On a toy quadcopter, one of these stands outside each propeller and meets walls before the blades do. Measure from the rotor axis at the underside of the motor pod, x outward and z up. The pod offers a flat seat at z = 0, two 1.4 mm screws at x = -4.5, y = ±9.9, and a locating hole 2.1 mm wide and 2.9 mm deep at x = 7.5. A 6 mm bearing post sticks down 2.2 mm on the axis, and a motor cage 13.4 mm across hangs at x = -9.3.

The blades sweep a radius of 57.5 mm; their lowest edge is at z = 19 near the hub and 24 at the tip. The craft weighs up to 120 g and may hit a wall at 2 m/s, which is 0.24 J. Customers replace this piece themselves, and 400,000 are made a year.

A guard that takes 0.24 J should bend and come back, so it is moulded in PP. Two spokes a side, which fork from one root, carry a rail 4 mm wide, which stays at least 13 mm outside the blade tips. Balls of 6.6 mm, cored from below, blunt the rail's free ends.

The whole piece is dished. It lies flat under the pod and rises outward to end below the blades, and the mould parts along that surface without slides. Flat spokes 1.5 mm thick would sag about 20 mm under 1 N. Keels below them, 6.4 mm deep at the inner spoke's root and 1.4 mm at the rail, bring that to an estimated 1.9 mm.

A 2 mm peg and the two screws locate it, and a half-round notch of 3.25 mm radius clears the bearing post. The spokes are the weak spot, and the wall sets their section. Spokes 3.2 mm wide and 1.1 mm thick, with keels 0.85 mm thick and 4.6 mm deep at the inner spoke's root, would take only about 0.135 J of the 0.24 J: above about 1.5 m/s I'd expect such a guard to fold into the blades. So the section of spokes and keels is two fifths larger in every size: spokes 4.5 mm wide and 1.5 mm thick, keels 1.2 mm thick and 6.4 mm deep at the inner spoke's root. At the same stress the energy they take grows with their volume, so by 1.4² = 1.96, to 0.135 × 1.96 = 0.26 J. That meets the 2 m/s target, with little to spare.

The part in CadQuery (millimetres):

```python
"""Guard."""

import math
import cadquery as cq

WALL = 0.8
DRAFT = 1.0
CLEAR_D = 1.6
POD_SCREW = (-4.5, 9.9)
TOWER_D = 6
GUARD_T, RAIL_T, RAIL_W, SPOKE_W, BALL_D, BALL_CORE_D = 1.5, 1.4, 4, 4.5, 6.6, 4
BALL, KNEE, CORNER = (34.3, 66), (52, 54), (79, 18.8)
INNER_ELBOW, OUTER_ELBOW, INNER_ROOT, OUTER_ROOT = (57.5, 28), (52, 37.3), (4, 11.2), (2, 11)
WEB = [(10.3, 3), (5.2, 10), (29.5, 19.3), (28.5, 24.6), (0.9, 13.1), (-4.5, 11.5), (-4.5, 8.3), (0, 7)]  # half the plate under the pod, out to the fork
DISH_X = -23  # the guard is dished about this point of the arm
DISH = [(37, 0), (60, 4), (84, 8.8), (94, 12.3), (106, 18.6), (118, 26.6)]
# Spokes and keels are sized to take a wall at 2 m/s; the cups are as deep as the keels that start from them
KEEL_W, CUP_D, CUP_H = 1.2, 3, 3.9
KEELS = [[(-2.5, 10.2, 3.8), (*INNER_ROOT, 6.4), (*INNER_ELBOW, 3.9), (*CORNER, 1.4)], [(*OUTER_ROOT, 4.2), (*OUTER_ELBOW, 2), (*KNEE, 0.7)]]
CROSS_KEEL = [(4.5, -11.3, 3.5), (4.5, 11.3, 3.5)]
GUARD_PEG_X, GUARD_PEG_D, GUARD_PEG_L = 7.5, 2, 2.5
SLOPE = math.tan(math.radians(DRAFT))


def mirrored(points):
    return [(x, -y) for x, y in points]


def turned(*profile):
    """A round body about Z from its half section (r, z)."""
    return cq.Workplane("XZ").polyline(profile).close().revolve(360, (0, 0, 0), (0, 1, 0))


def post(d, root, tip):
    """A drafted round post, d across at its tip."""
    return turned((0, root), (d / 2 + abs(tip - root) * SLOPE, root), (d / 2, tip), (0, tip))


def bore(d, mouth, end, lead=0.3):
    """A straight hole with a lead-in at its mouth."""
    way = math.copysign(1, end - mouth)
    return turned((0, mouth), (d / 2 + lead, mouth), (d / 2, mouth + way * lead), (d / 2, end), (0, end))


def between(table, x):
    """Reads a table of (x, value) by straight lines."""
    (x0, v0), (x1, v1) = next(((a, b) for a, b in zip(table, table[1:]) if x <= b[0]), table[-2:])
    return v0 + (v1 - v0) * max(x - x0, 0) / (x1 - x0)


def mitres(points):
    """From each point of a line to the left edge of a bar of unit width along it."""
    normals = [cq.Vector(a.y - b.y, b.x - a.x, 0).normalized() for a, b in zip(points, points[1:])]
    return [(a + b) * (1 / (2 + 2 * a.dot(b))) for a, b in zip([normals[0], *normals], [*normals, normals[-1]])]


def prism(points):
    """An upright block through the whole height of the dish."""
    return cq.Workplane("XY", origin=(0, 0, -30)).polyline(points).close().extrude(60)


def strip(points, width):
    """An upright bar along a line of points, mitred at its bends."""
    points = [cq.Vector(x, y, 0) for x, y in points]
    sides = [mitre * width for mitre in mitres(points)]
    outline = [*(p - m for p, m in zip(points, sides)), *(p + m for p, m in zip(points[::-1], sides[::-1]))]
    return prism([(p.x, p.y) for p in outline])


def dish(low, high):
    """The layer between two heights over the guard's dished middle surface."""
    def line(z):
        rise = cq.Edge.makeSpline(
            [cq.Vector(r, 0, h + z - GUARD_T / 2) for r, h in DISH],
            tangents=[cq.Vector(1, 0, 0.12), cq.Vector(1, 0, 0.7)],
        )
        return [cq.Edge.makeLine(cq.Vector(0, 0, z - GUARD_T / 2), rise.startPoint()), rise]
    under, over = line(low), line(high)
    section = cq.Wire.assembleEdges([
        *under,
        cq.Edge.makeLine(under[1].endPoint(), over[1].endPoint()),
        *over[::-1],
        cq.Edge.makeLine(over[0].startPoint(), under[0].startPoint()),
    ])
    return (
        cq.Workplane("XZ")
        .newObject([section])
        .toPending()
        .revolve(360, (0, 0, 0), (0, 1, 0))
        .rotate((0, 0, 0), (0, 0, 1), 180)
        .translate((DISH_X, 0, 0))
    )


def keel(rows):
    """A drafted rib under the dish, along rows (x, y, depth), mitred at its bends."""
    spots = [cq.Vector(*rows[0])]
    for row in rows[1:]:
        start, run = spots[-1], cq.Vector(*row) - spots[-1]
        steps = math.ceil(run.Length / 12)
        spots += [start + run * ((k + 1) / steps) for k in range(steps)]
    sections = []
    for spot, across in zip(spots, mitres(spots)):
        x, y, depth = spot.toTuple()
        middle = cq.Vector(x, y, between(DISH, math.dist((x, y), (DISH_X, 0))) - GUARD_T / 2)
        tip, root_w = middle - cq.Vector(0, 0, GUARD_T / 2 + depth), KEEL_W + 2 * SLOPE * depth
        sections.append(cq.Wire.makePolygon(
            [middle - across * root_w, middle + across * root_w, tip + across * KEEL_W, tip - across * KEEL_W],
            close=True,
        ))
    return cq.Solid.makeLoft(sections, True)


BALL_Z = between(DISH, math.dist(BALL, (DISH_X, 0))) - GUARD_T / 2 - 0.1


def make_guard():
    rail = strip([BALL, KNEE, CORNER, *mirrored([CORNER, KNEE, BALL])], RAIL_W)
    rail = rail.intersect(dish(-RAIL_T / 2, RAIL_T / 2))

    guard = prism([*WEB, *mirrored(WEB[::-1])])
    for spoke in ([INNER_ROOT, INNER_ELBOW, CORNER], [OUTER_ROOT, OUTER_ELBOW, KNEE]):
        guard = guard.union(strip(spoke, SPOKE_W)).union(strip(mirrored(spoke), SPOKE_W))
    guard = guard.cut(cq.Workplane("XY", origin=(0, 0, -30)).circle(TOWER_D / 2 + 0.25).extrude(60))
    guard = guard.intersect(dish(-GUARD_T / 2, GUARD_T / 2))

    keels = [keel(rows) for rows in KEELS]
    ribs = cq.Workplane("XY").add(rail).add(keel(CROSS_KEEL)).add(keels).add([one.mirror("XZ") for one in keels])
    guard = guard.union(ribs)

    for x, y in (POD_SCREW, *mirrored([POD_SCREW])):  # a cup round each screw's head
        guard = (
            guard.union(post(CUP_D + 2 * WALL, 0, -GUARD_T - CUP_H).translate((x, y, 0)))
            .cut(post(CUP_D, -GUARD_T - CUP_H - 1, -GUARD_T).translate((x, y, 0)))
            .cut(bore(CLEAR_D, 0, -GUARD_T, 0.1).translate((x, y, 0)))
        )

    for x, y in (BALL, *mirrored([BALL])):
        guard = (
            guard.union(cq.Workplane("XY").sphere(BALL_D / 2).translate((x, y, BALL_Z)))
            .cut(post(BALL_CORE_D, -BALL_D / 2, 1.2).translate((x, y, BALL_Z)))  # cored from below
        )

    peg = turned((0, 0), (GUARD_PEG_D / 2, 0), (GUARD_PEG_D / 2, GUARD_PEG_L - 0.3), (GUARD_PEG_D / 2 - 0.3, GUARD_PEG_L), (0, GUARD_PEG_L))
    return guard.union(peg.translate((GUARD_PEG_X, 0, 0)))


result = make_guard()
```
